Design the post between a robot's fixed base, on which it turns, and its shoulder. Datum: shoulder axis, y up, z along it; the base axis is x 0, z 0.

- Base gear output at y −126: 90 mm across, sixteen M4 places on 77 mm.
- Shoulder gear on z 17: 54 mm pilot, twelve M3 on 84 mm. Bearing carrier on z −17: same pilot, four M4 on 62 mm.
- A motor 60 mm square, with fluted corners, crosses along z at x 6, y −79. Its plate needs M4 threads on z −17 at x −28.5 (y −60, −96) and x 50 (y −72, −96). Its own two leads, 3 mm thick, pass through the post beside it, at x 42, y −55 and x 38.5, y −51.5.
- Covers on both faces: M3 at x −29.5 (y −43, −108) and x 50.5 (y −47, −108).
- A 13 mm cable bundle rises through the base gear and leaves below the motor.
- A fixed stop at radius 69, y −139 to −130.5, 12 mm across with its rubber buffer, pushes with 2.0 kN. The post turns 170 degrees each way from where its lug is opposite the stop, and meets it 1 degree later.

Peak torques: 137 N m about the base axis, 107 about the shoulder. 200 a year.

The motor has to pass through the post, so the post is a frame: a round head for the shoulder gear, two legs and a round foot. I sand cast it in A356, mill the faces and paint it white.

The window is milled all round, because the motor passes its sides with only 0.8 and 1.5 mm to spare. What remains is a leg of 8.7 mm and one of 18.5 mm, 11 mm beside the cables. The thin leg is the weak point. Fillets of 15 and 20 mm at the roots use the space at the motor's fluted corners. I expect about 60 MPa there at peak torque, to be tested.

The foot is 9 mm thick at its rim and 7 mm under the screws, as the gear sits 2 mm deep in it. The thick leg stands on two of the sixteen screw places and a 20 mm cable slot takes a third, so thirteen screws hold it.

The stop lug hangs 9 mm below the foot, under a bracket 24 mm wide that carries its push into the leg.

CAD program (build123d, mm):

```python
"""Turret."""

import math
from collections import namedtuple
from functools import cache
from build123d import *

SHOULDER_HEIGHT = 234  # mounting face to J2
DRAFT, STOCK = 1, 2  # degrees on castings and mouldings; machining stock
LEAD_IN = 0.5
PITCH = {2.5: 0.45, 3: 0.5, 4: 0.7, 5: 0.8, 6: 1, 8: 1.25}
CLEAR = {3: 3.4, 4: 4.5, 5: 5.5, 6: 6.6, 8: 9}


def polar(r, angle, about=(0, 0)):
    return about[0] + r * math.cos(math.radians(angle)), about[1] + r * math.sin(math.radians(angle))


def ring(d, count, start=0, about=(0, 0)):
    return [polar(d / 2, start + 360 * k / count, about) for k in range(count)]


def grid(xs, ys):
    return [(x, y) for x in xs for y in ys]


Hat = namedtuple("Hat", "size flange_d flange_t ring_d ring_top out_d out_top pilot_d bore shaft_d shaft_out m ring_pcd ring_n out_pcd out_n")
R1 = Hat(25, 114, 8, 112, 23, 90, 38, 67, 29, 38, 21, 4, 102, 12, 77, 16)
R2 = Hat(20, 95, 5, 90, 23, 72, 39, 54, 21, 30, 21, 3, 84, 12, 62, 16)
R3 = Hat(17, 80, 5, 80, 18, 62, 31, 45, 19, 25, 16.5, 3, 74, 12, 54, 12)
R4 = Hat(14, 72, 5, 72, 20, 54, 29, 36, 14, 20, 16.5, 3, 64, 8, 44, 8)
RING_START, OUT_START = {R1: 15, R2: 15, R3: 3}, {R1: 11.25, R3: 15, R4: 22.5}  # angle of the first bolt
OUT_SEAT = 2
DECK = 70
HEAD_R, TURRET_HALF, TURRET_LEFT, TURRET_RIGHT = 47.5, 17, -33.5, 56
TURRET_SOLE = DECK + R1.out_top - OUT_SEAT - SHOULDER_HEIGHT
TURRET_FLOOR, FOOT_R, FOOT_BEVEL, J1_MARK_R = TURRET_SOLE + 9, 47.5, 0.5, 50.5
WINDOW_LEFT, WINDOW_RIGHT, WINDOW_TOP, BAY_RIGHT, BAY_LOW = -24.8, 37.5, -47, 45, -58  # the J2 leads pass in the bay
LEG_ROOTS = (15, 20)  # fillets at the feet of the window's legs, in the motor's flutes
J1_PLACES = ring(R1.out_pcd, R1.out_n, OUT_START[R1])
J1_BOLTS = [p for k, p in enumerate(J1_PLACES) if k not in (0, 13, 15)]  # the right leg stands on two places, and the loom leaves over one
LOOM_ANGLE, LOOM_SLOT = OUT_START[R1] - 3 * 360 / R1.out_n, 20
STOP_FROM, STOP_TO, STOP_W, STOP_DROP, STOP_RISE, STOP_ARM_W = 60, 82, 9.5, 9, 38, 24  # lug that meets the buffer 1 degree past each J1 limit, under a stout bracket
M2_PLATE_SCREWS = grid((-28.5,), (-60, -96)) + grid((50,), (-72, -96))
TURRET_SCREWS = [(-29.5, -43), (-29.5, -108), (50.5, -47), (50.5, -108)]
CARRIER_SCREWS = ring(62, 4, 45)
MARK_W, MARK_SLOT, MARK_H, MARK_DEPTH = 9, 2.5, 6, 2  # forked zero marks
ALONG_X = Rot(0, 90, 0)


def face(way, at):
    """The plane at that coordinate which looks that way. Points on it are (x, y) for Z, (z, y) for X and (x, z) for Y."""
    axis, sign = "XYZ".index(way[1]), 1 if way[0] == "+" else -1
    return lambda u, v: Plane(origin=((at, v, u), (u, at, v), (u, v, at))[axis], z_dir=[sign * (k == axis) for k in range(3)])


Holes = namedtuple("Holes", "note kind d depth on points")


def tap_drill(d):
    return round(d - PITCH[d], 2)


def drilled_depth(h):
    return h.depth + (2 * PITCH[h.d] if h.kind == "tap" else 1 if h.kind == "ream" else 0)


def turned(*profile):
    """A solid of revolution about z, through (r, z) corners."""
    with BuildPart() as part:
        with BuildSketch(Plane.XZ):
            Polygon(*profile, align=None)
        revolve(axis=Axis.Z)
    return part.part


@cache
def hole_shape(kind, d, depth):
    r, edge = d / 2, LEAD_IN * (kind in ("bore", "seat"))
    corners = [(0, 0.01), (r + edge, 0.01), *[(r + edge, 0), (r, -edge)] * bool(edge), (r, -depth)]
    if kind in ("tap", "ream"):
        core, floor = (tap_drill(d) if kind == "tap" else d - 0.2) / 2, drilled_depth(Holes("", kind, d, depth, None, None))
        return turned(*corners, (core, -depth), (core, -floor), (0, -floor - core * math.tan(math.radians(20))))
    return turned(*corners, (0, -depth))


def holes(*patterns):
    """Cuts these hole patterns out of the part that is being built."""
    for h in patterns:
        with Locations(*[h.on(*p).location for p in h.points]):
            add(hole_shape(h.kind, h.d, h.depth), mode=Mode.SUBTRACT)


def round_off(sketch, *corners):
    """Fillets the corners of the sketch in hand that lie nearest to each (x, y, radius)."""
    for x, y, r in corners:
        fillet(sketch.vertices().sort_by_distance((x, y, 0))[0], r)


def outline(*corners):
    """A polygon through (x, y) or (x, y, radius) corners."""
    with BuildSketch() as shape:
        Polygon(*[c[:2] for c in corners], align=None)
        round_off(shape, *[c for c in corners if len(c) > 2 and c[2]])
    return shape.sketch


def oblong(x0, x1, y0, y1, r=0):
    return outline((x0, y0, r), (x1, y0, r), (x1, y1, r), (x0, y1, r))


def disc(d, at=(0, 0)):
    with BuildSketch() as shape:
        with Locations(at):
            Circle(d / 2)
    return shape.sketch


def slots(points, d, travel, angle=0):
    with BuildSketch() as shape:
        with Locations(*points):
            SlotCenterToCenter(travel, d, rotation=angle)
    return shape.sketch


def inset(sketch, by):
    with BuildSketch() as shape:
        add(sketch)
        offset(amount=-by)
    return shape.sketch


def drawn(sketch, start, end, draft=0, edge=0):
    """The sketch extruded along z from start to end, narrowing by the draft, with the far edge rounded."""
    with BuildPart() as part:
        extrude(sketch, amount=abs(end - start), dir=(0, 0, 1), taper=draft)
        if edge:
            fillet(part.faces().sort_by(Axis.Z)[-1].edges(), edge)
    return (part.part if end > start else part.part.mirror(Plane.XY)).moved(Pos(0, 0, start))


def parted(sketch, half, edge=0, draft=DRAFT):
    """The sketch drawn to both sides of a parting at z = 0."""
    return drawn(sketch, 0, half, draft, edge) + drawn(sketch, 0, -half, draft, edge)


def along_x(sketch, start, end, **how):
    """A sketch in (z, y), extruded along x."""
    return drawn(sketch.mirror(Plane.YZ), start, end, **how).moved(ALONG_X)


def along_y(sketch, start, end, **how):
    """A sketch in (x, z), extruded along y."""
    return drawn(sketch, -start, -end, **how).moved(Rot(90, 0, 0))


def box(x0=-400, x1=400, y0=-400, y1=400, z0=-400, z1=400):
    return Solid.make_box(x1 - x0, y1 - y0, z1 - z0, Plane(origin=(x0, y0, z0)))


def column_outline(head_r, low, left=TURRET_LEFT, right=TURRET_RIGHT):
    with BuildSketch() as column:
        Circle(head_r)
        add(outline((left, low, 4), (right, low, 4), (right, -36), polar(head_r - 1, 8), (left, 0)))
        round_off(column, (right, -36, 70), (left, -math.sqrt(head_r ** 2 - left ** 2), 8))
    return column.sketch


def stop_outline():
    low = TURRET_SOLE - STOP_DROP
    return outline((50, TURRET_SOLE - STOCK), (STOP_FROM, TURRET_SOLE - STOCK, 2), (STOP_FROM, low, 2), (STOP_TO - 0.5, low, 2), (STOP_TO - 0.5, TURRET_SOLE + 3), (50, TURRET_SOLE + 3))


def stop_bracket():
    """It passes over the stop's pin."""
    return outline((50, TURRET_SOLE + 0.5), (STOP_TO, TURRET_SOLE + 0.5, 2), (STOP_TO, TURRET_FLOOR, 8), (50, TURRET_SOLE + STOP_RISE))


def turret_foot(low, high):
    """The bevel on its rim is cast, as the column keeps a chamfer mill away."""
    start = TURRET_FLOOR - FOOT_BEVEL
    with BuildPart() as foot:
        with BuildSketch():
            add(outline((0, low), (FOOT_R, low), (FOOT_R, start), (FOOT_R - (high - start), high), (0, high)))
        revolve(axis=Axis.Y)
    return foot.part


@cache
def turret_casting():
    half, sole = TURRET_HALF + STOCK, TURRET_SOLE - STOCK
    with BuildPart() as turret:
        add(parted(column_outline(HEAD_R, TURRET_SOLE + 3), half))
        add(parted(oblong(WINDOW_RIGHT - 10, TURRET_RIGHT - 0.1, sole, TURRET_FLOOR + 4, 3), half - 0.1))  # heel of the right leg
        add([parted(stop_outline(), STOP_W / 2), parted(stop_bracket(), STOP_ARM_W / 2)])
        add(drawn(oblong(40, HEAD_R + MARK_H, -MARK_W / 2, MARK_W / 2, 1.5), 0, 10, DRAFT))  # J2 zero mark
        foot = turret_foot(sole - 1, TURRET_FLOOR + 3) + along_y(oblong(-J1_MARK_R, -40, -5, 5, 2), TURRET_SOLE + 1, TURRET_FLOOR + 3)  # with the J1 zero mark
        add(foot & parted(oblong(-70, 70, sole, TURRET_FLOOR + 2.4), FOOT_R + 1))
        left, right, low, top = WINDOW_LEFT + 2.2, WINDOW_RIGHT - 2.2, TURRET_FLOOR + 2.7, WINDOW_TOP - 2.2
        for opening in outline((left, low, LEG_ROOTS[0] - 2), (right, low, LEG_ROOTS[1] - 2), (right, top, 7.5), (left, top, 7.5)), disc(R2.pilot_d - 4):
            add([drawn(inset(opening, -0.5), way * half, 0, 1.5) for way in (1, -1)], mode=Mode.SUBTRACT)
    return turret.part


def turret_window():
    """Cut all round, as the J2 motor passes close to its walls."""
    return outline((WINDOW_LEFT, TURRET_FLOOR, LEG_ROOTS[0]), (WINDOW_RIGHT, TURRET_FLOOR, LEG_ROOTS[1]), (WINDOW_RIGHT, BAY_LOW - 12, 20), (BAY_RIGHT, BAY_LOW, 6.5), (BAY_RIGHT, WINDOW_TOP, 6.5), (WINDOW_LEFT, WINDOW_TOP, 8.5))


def turret_sole():  # in (x, z): all of it but the stop
    return oblong(-80, STOP_FROM - 2.5, -80, 80)


def loom_slot():  # in (x, z)
    return slots([polar(30, LOOM_ANGLE)], LOOM_SLOT, 60, LOOM_ANGLE)


def foot_mark_slot():  # in (z, y)
    return slots([(0, TURRET_SOLE + 5)], MARK_SLOT, 14, 90)


def turret_mark_slot():
    return slots([(HEAD_R + 7, 0)], MARK_SLOT, 7)


J2_RING = ring(R2.ring_pcd, R2.ring_n, RING_START[R2])
TURRET_HOLES = [
    Holes("J2 pilot", "bore", R2.pilot_d, 2 * TURRET_HALF, face("+Z", TURRET_HALF), [(0, 0)]),
    Holes("J2 ring screws", "tap", R2.m, 8, face("+Z", TURRET_HALF), J2_RING),
    Holes("motor cap screws", "tap", 3, 6.8, face("+Z", TURRET_HALF), TURRET_SCREWS),
    Holes("belt cover screws", "tap", 3, 6.8, face("-Z", -TURRET_HALF), TURRET_SCREWS),
    Holes("motor plate screws", "tap", 4, 9, face("-Z", -TURRET_HALF), M2_PLATE_SCREWS),
    Holes("carrier screws", "tap", 4, 9, face("-Z", -TURRET_HALF), CARRIER_SCREWS),
    Holes("J1 output seat", "seat", R1.out_d, OUT_SEAT, face("-Y", TURRET_SOLE), [(0, 0)]),
    Holes("way for the leads", "sink", 32, 11, face("-Y", TURRET_SOLE), [(0, 0)]),
    Holes("J1 output screws", "drill", CLEAR[R1.m], 9.2, face("-Y", TURRET_SOLE), J1_BOLTS),
]

with BuildPart() as turret:
    add(turret_casting())
    add([box(y0=TURRET_FLOOR, z0=TURRET_HALF), box(y0=TURRET_FLOOR, z1=-TURRET_HALF), along_y(turret_sole(), TURRET_SOLE, TURRET_SOLE - 5)], mode=Mode.SUBTRACT)
    add([along_y(loom_slot(), TURRET_SOLE, TURRET_FLOOR + 2), along_x(foot_mark_slot(), -J1_MARK_R - 1, MARK_DEPTH - J1_MARK_R)], mode=Mode.SUBTRACT)
    add(drawn(turret_window(), -HEAD_R, HEAD_R), mode=Mode.SUBTRACT)
    add(box(x1=TURRET_LEFT - 0.1, y0=TURRET_FLOOR, y1=TURRET_FLOOR + 10), mode=Mode.SUBTRACT)  # seat of the outer bolts
    add(drawn(turret_mark_slot(), -1, 11), mode=Mode.SUBTRACT)
    holes(*TURRET_HOLES)

result = turret.part
```
